- Spring that presses copper fingers on the bars of a 2000 A plug-in contact. Two identical leaves lie nested over each row of eight fingers.
- Heights in mm above the bar's face, lengths from the middle of the contact along the bar.
- Fingers: 6.35 thick at pitch 6.6, backs at height 12. Upstands at ±17.2 close off both ends of each back.
- The pair pushes up against the edge of a cage, 1.52 thick, across the middle at height 17.79. The cage's window is 53 wide.
- Each end of each finger needs 57 N from the pair, so 28.5 N from one leaf, whatever its neighbours do.
- The fingers are lifted each time the breaker is racked in, and the copper runs warm.
- Yearly need: 48,000.

Sixteen finger ends each need their own force, yet the cage offers just one edge to push against. The leaf is a shallow roof: its crown bears on that edge, and its two slopes run down at 15° to the finger ends.

- **Tongues:** seven slits from each side, 1.2 mm wide, divide the slopes into eight tongues an end. Each is about 5.4 mm wide and rests on one 6.35 mm finger, so a low finger doesn't rob the next.
- **Length:** the feet bear at ±16.7 mm, just inside the upstands, which keep the leaf in place.
- **Crown:** the slits stop 5 mm from the middle, which leaves one solid strip 10 mm wide to hold the tongues together.
- **Thickness:** 0.76 mm. At the crown each tongue's share is 6.5 mm wide, so the stress is 28.5 × 16.7/(6.5 × 0.76²/6) = 760 MPa. That calls for spring-hard strip, hence 301 stainless.
- **Free shape:** the model shows the leaf free, as it is bent. Bent only to its fitted shape, with its feet just touching the fingers' backs, it would press with almost nothing instead of 28.5 N. So it is bent 8° further at the crown, to 38° in all or 19° a side. Its free feet then stand 17.3 × (sin 19° − sin 15°) = 1.15 mm lower, or 1.1 mm with the crown's rounding counted, about as far as 28.5 N springs a tongue. They also stand at ±16.4 mm, and spread to ±16.7 mm as the leaf is fitted.

At 48,000 a year it is blanked with its slits in one die, then bent.

The model, in build123d:

```python
"""Bridge leaf, drawn free; it is bent 8 degrees further at the crown than it stands when fitted."""

import math
from build123d import *

def polar(radius, angle, centre=(0, 0)):
    return centre[0] + radius * math.cos(math.radians(angle)), centre[1] + radius * math.sin(math.radians(angle))


def heading(p, q):
    return math.degrees(math.atan2(q[1] - p[1], q[0] - p[0]))


T08 = 0.76
SIDES = (-1, 1)
BRIDGE_FINGERS = 8
BRIDGE_PITCH = 6.6


def outline(*corners):
    """A polygon; a third number rounds that corner."""
    with BuildSketch() as flat:
        Polygon(*[c[:2] for c in corners], align=None)
        for radius in sorted({c[2] for c in corners if c[2:] and c[2]}):
            fillet([v for v in flat.vertices() if any(c[2:] == (radius,) and math.dist(c[:2], (v.X, v.Y)) < 1e-5 for c in corners)], radius)
    return flat.sketch


def rects(wide, high, *centres, radius=0):
    with BuildSketch() as flat:
        with Locations(*centres or [(0, 0)]):
            RectangleRounded(wide, high, radius) if radius else Rectangle(wide, high)
    return flat.sketch


def folded(thick, *points, radius=None):
    """The section of bent sheet: the points follow one face, and the metal lies to their left."""
    radius = radius or thick
    ways = [heading(p, q) for p, q in zip(points, points[1:])]
    near, far = [], []
    for p, a, b in zip(points, ways[:1] + ways, ways + ways[-1:]):
        bend = (b - a + 180) % 360 - 180
        radii = (0, 0) if abs(bend) < 1e-6 else (radius + thick, radius) if bend > 0 else (radius, radius + thick)
        near.append((*p, radii[0]))
        far.append((*polar(thick / math.cos(math.radians(bend / 2)), a + bend / 2 + 90, p), radii[1]))
    return outline(*near, *far[::-1])


def pad(axis, start, end, *sketches, draft=0, mode=Mode.ADD):
    """Extrudes sketches along an axis. They are drawn in (y, z) for X, (x, z) for Y and (x, y) for Z, and draft narrows them toward the end."""
    plane = {"X": Plane.YZ.offset(start), "Y": Plane.XZ.offset(-start), "Z": Plane.XY.offset(start)}[axis]
    way = Vector(*[(end - start) * (a == axis) for a in "XYZ"])
    faces = [plane * face for sketch in sketches for face in sketch.faces()]
    extrude([f if f.normal_at().dot(way) > 0 else -f for f in faces], amount=way.length, taper=draft, mode=mode)


def cut(axis, start, end, *sketches, draft=0):
    pad(axis, start, end, *sketches, draft=draft, mode=Mode.SUBTRACT)


with BuildPart() as leaf:
    pad("X", -26, 26, folded(T08, (-16.36, 10.88), (0, 16.51), (16.36, 10.88), radius=4.7))  # fitted, the feet are pressed up to 11.98 and out to 16.7
    cut("Z", 10, 18, rects(1.2, 14, *[(BRIDGE_PITCH * (k - BRIDGE_FINGERS / 2), s * 12) for k in range(1, BRIDGE_FINGERS) for s in SIDES]))

result = leaf.part
```
